The telescopic cover over a machining centre's front ways ends 314 mm in front of the cast bed, and this part holds that fixed end; 120 are needed a year. From the middle of the bed's deck edge, the bed's flat front face runs downward but is open within 110 mm of the middle, for the feed drive; the cover's end plate is 916 mm wide, begins 5 mm above the deck and has three M5 threads 110 mm above it, in the middle and 300 mm to each side, and 44 mm is free in front of that plate. The cover weighs 21 kg, so 204 N, and may drag with an estimated 400 N along its travel, while coolant and chips drip on everything below.

The part has to bridge 314 mm from the bed to the cover's end and stay stiff while the cover drags on it. It is laser cut and bent from 4 mm S235 and powder coated against the coolant.

In side view it is a wide U. The rear flange is screwed to the bed, the floor runs forward 60 mm below the deck and so passes under the cover, and the front flange rises in front of the end plate. It takes 4 mm of the 44 mm there, and low button heads stay inside the rest.

Four M8 screws sit 160 and 260 mm from the middle, clear of the drive's opening. The floor's side edges are turned down by 40 mm. They stiffen it, and what drips on it can run off sideways.

At the bend by the bed the moment is 204 × 0.314 + 400 × 0.17 = 132 N m. Over 720 mm of 4 mm sheet that gives 69 N/mm², well below the steel's yield.

The model, in build123d:

```python
"""Y cover bracket. x = 0 is the bed's middle, y runs to the rear and z up; the middle of the bed's deck edge is at (0, 380, 500)."""

import math
from functools import cache
from typing import NamedTuple
from build123d import *

SHEET = 2
ADD = Mode.ADD
CUT = Mode.SUBTRACT
RIGHT = (1, 0, 0)
REAR = (0, 1, 0)
FRONT = (0, -1, 0)
UP = (0, 0, 1)
WAY = {"X": RIGHT, "Y": REAR, "Z": UP}


def across(axis, at):
    """The sketch plane across an axis. Its coordinates are (y, z), (x, z) or (x, y)."""
    return {"X": Plane.YZ.offset(at), "Y": Plane.XZ.offset(-at), "Z": Plane.XY.offset(at)}[axis]


def facing(way, point):
    """A place whose z points along a way."""
    return Plane(point, x_dir=REAR if way[0] else RIGHT, z_dir=way).location


def polar(radius, degrees):
    return radius * math.cos(math.radians(degrees)), radius * math.sin(math.radians(degrees))


def on_circle(diameter, count, start=0):
    return [polar(diameter / 2, start + 360 * k / count) for k in range(count)]


def row(count, pitch, middle=0):
    return [middle + (k - (count - 1) / 2) * pitch for k in range(count)]


def outline(plane, corners):
    """A sketch through corners (u, v), or (u, v, radius) where they are rounded."""
    with BuildSketch(plane) as shape:
        Polygon(*[p[:2] for p in corners], align=None)
        for radius in sorted({p[2] for p in corners if len(p) > 2}):
            spots = [p for p in corners if p[2:] == (radius,)]
            fillet([v for v in shape.vertices() if any(math.dist((v.X, v.Y), p[:2]) < 1e-4 for p in spots)], radius)
    return shape.sketch


def prism(axis, start, end, corners, mode=ADD):
    extrude(outline(across(axis, start), corners), end - start, dir=WAY[axis], mode=mode)


def wide(width, middle=0):
    return middle - width / 2, middle + width / 2


def hexagon(start, end, flats, mode=ADD):
    prism("Z", start, end, on_circle(flats / math.cos(math.pi / 6), 6), mode)


def turned(corners, mode=ADD):
    """A section of (radius, z) revolved about z."""
    revolve(outline(Plane.XZ, corners), Axis.Z, mode=mode)


def beside(path, gap):
    """The line that runs a gap to the left of a path."""
    ways = [(Vector(b[:2]) - Vector(a[:2])).normalized() for a, b in zip(path, path[1:])]
    lefts = [Vector(-w.Y, w.X) for w in ways]
    mitres = [(a + b) / (1 + a.dot(b)) for a, b in zip(lefts[:1] + lefts, lefts + lefts[-1:])]
    return [(p[0] + gap * m.X, p[1] + gap * m.Y) for p, m in zip(path, mitres)]


def fold(axis, start, end, path, t=SHEET):
    """Bent sheet. The path is the face that is outside at the first bend; the inside radius is t, or a corner's third number."""
    turns = [math.copysign(1, (b[0] - a[0]) * (c[1] - b[1]) - (b[1] - a[1]) * (c[0] - b[0])) for a, b, c in zip(path, path[1:], path[2:])]
    near, far = [p[:2] for p in path], beside(path, turns[0] * t)
    for k, turn in enumerate(turns, 1):
        radius = path[k][2] if len(path[k]) > 2 else t
        near[k] += (radius + t * (turn == turns[0]),)
        far[k] += (radius + t * (turn != turns[0]),)
    prism(axis, start, end, near + far[::-1])


CAP, BUTTON, HEX = "ISO4762", "ISO7380", "ISO4017"
SCREW_NAMES = {CAP: "Cap screw", BUTTON: "Button screw", HEX: "Hexagon screw"}
HEADS = {CAP: {3: (5.5, 3, 2.5), 4: (7, 4, 3), 5: (8.5, 5, 4), 6: (10, 6, 5), 8: (13, 8, 6), 10: (16, 10, 8), 12: (18, 12, 10), 16: (24, 16, 14), 20: (30, 20, 17)},
         BUTTON: {4: (7.6, 2.2, 2.5), 5: (9.5, 2.75, 3), 6: (10.5, 3.3, 4), 8: (14, 4.4, 5)}, HEX: {6: (11, 4, 10), 8: (14.4, 5.3, 13)}}  # across, high, key
CLEARANCE = {3: 3.4, 4: 4.5, 5: 5.5, 6: 6.6, 8: 9, 10: 11, 12: 13.5, 16: 17.5, 20: 22}  # ISO 273, medium
COUNTERBORE = {4: 8, 5: 10, 6: 11, 8: 15, 10: 20, 12: 20, 16: 26, 20: 33}


class Screws(NamedTuple):
    """Like screws of one joint. A place is the middle of the face under the head; grip is what the shank passes freely."""
    standard: str
    d: int
    length: int
    grip: float
    places: list

    def piece(self):
        return f"{SCREW_NAMES[self.standard]} M{self.d}x{self.length}"

    def at(self, *frames):
        return self._replace(places=[frame * place for frame in frames for place in self.places])

    def within(self, frame):
        return self.at(frame.inverse())

    def ways(self):
        return [tuple(round(c, 6) + 0.0 for c in place.z_axis.direction) for place in self.places]

    def both_sides(self):
        twins = [facing((-w[0], w[1], w[2]), (-p.position.X, p.position.Y, p.position.Z)) for p, w in zip(self.places, self.ways())]
        return self._replace(places=self.places + twins)

    def also(self, way, points):
        return self._replace(places=self.places + [facing(way, p) for p in points])

    def copies(self):
        return [place * make_screw(self.standard, self.d, self.length) for place in self.places]


def caps(d, length, grip, way, points):
    return Screws(CAP, d, length, grip, []).also(way, points)


def buttons(way, points, d=5, length=10, grip=SHEET):
    return Screws(BUTTON, d, length, grip, []).also(way, points)


def clear(*sets, sink=0):
    """Clearance holes, counterbored where the heads are sunk."""
    for screws in sets:
        with Locations(*screws.places):
            Cylinder(CLEARANCE[screws.d] / 2, screws.grip, align=(Align.CENTER, Align.CENTER, Align.MAX), mode=CUT)
            if sink:
                Cylinder(COUNTERBORE[screws.d] / 2, sink, align=(Align.CENTER, Align.CENTER, Align.MIN), mode=CUT)


@cache
def make_screw(standard, d, length):
    head, high, key = HEADS[standard][d]
    crown = [(head / 2, 0.9 * high), (0.45 * head, high)] if standard == CAP else [(head / 2, 0.15 * high), (0.42 * head, 0.65 * high, 0.4 * d), (0.6 * key, high)]
    with BuildPart() as screw:
        shank = [(0, -length), (d / 2 - 0.5, -length), (d / 2, 0.5 - length), (d / 2, 0)]
        if standard == HEX:
            turned([*shank, (0, 0)])
            hexagon(0, high, key)
        else:
            turned([*shank, (head / 2, 0), *crown, (0, high)])
            hexagon(0.45 * high, high, key, CUT)
    return screw.part


Y_COVER_END = 66
BED_Y = (380, 2150)
BED_DECK = 500
Y_END_SCREWS = buttons(FRONT, [(x, Y_COVER_END - 4, 610) for x in row(3, 300)], grip=4)
Y_BRACKET_SCREWS = caps(8, 16, 4, FRONT, [(x, BED_Y[0] - 4, 482) for x in (-260, -160, 160, 260)])

floor = 440
with BuildPart() as bracket:
    fold("X", *wide(720), [(BED_Y[0], BED_DECK), (BED_Y[0], floor), (Y_COVER_END - 4, floor), (Y_COVER_END - 4, 635)], 4)
    fold("Y", Y_COVER_END + 10, BED_Y[0] - 14, [(380, floor - 40), (380, floor + 4), (-380, floor + 4), (-380, floor - 40)], 4)
    clear(Y_BRACKET_SCREWS, Y_END_SCREWS)

result = bracket.part
```
